- Fixes a 4 g lithium pouch cell inside a small toy quadcopter.
- Below it: a flat, smooth ABS floor, about 20 mm wide.
- Above it: the underside of the pouch, 20 x 19 mm with edges rounded by 1 mm.
- The cell is 6 mm thick. From floor to circuit board there are 8.1 mm, shared with parts under the board.
- Shock: a 1 m drop stopped within an assumed 2 mm is 500 g, or about 20 N on the cell.
- The foil must not be pierced or creased.
- Laid in from above by hand, 300,000 a year.

A pouch can't be clamped hard or screwed, so double-sided foam tape holds it over a wide area and evens out the floor.

A 14 mm square stays on the flat of the pouch, clear of its rounded edges. Its 195 mm² bring the 20 N shock down to 20 / 195 = 0.1 MPa, a figure to confirm against the chosen adhesive. At 0.3 mm thick it leaves about 1.8 mm free above the cell.

The corners have a 1 mm radius, so they don't lift as the liner is peeled. A plain outline like this is cut from the roll on a steel-rule die.

The model, in CadQuery:

```python
"""Cell tape."""

import cadquery as cq

TAPE_W, TAPE_L, TAPE_T, TAPE_ROUND = 14, 14, 0.3, 1

result = (
    cq.Workplane("XY")
    .rect(TAPE_W, TAPE_L)
    .extrude(TAPE_T)
    .edges("|Z")
    .fillet(TAPE_ROUND)
)
```
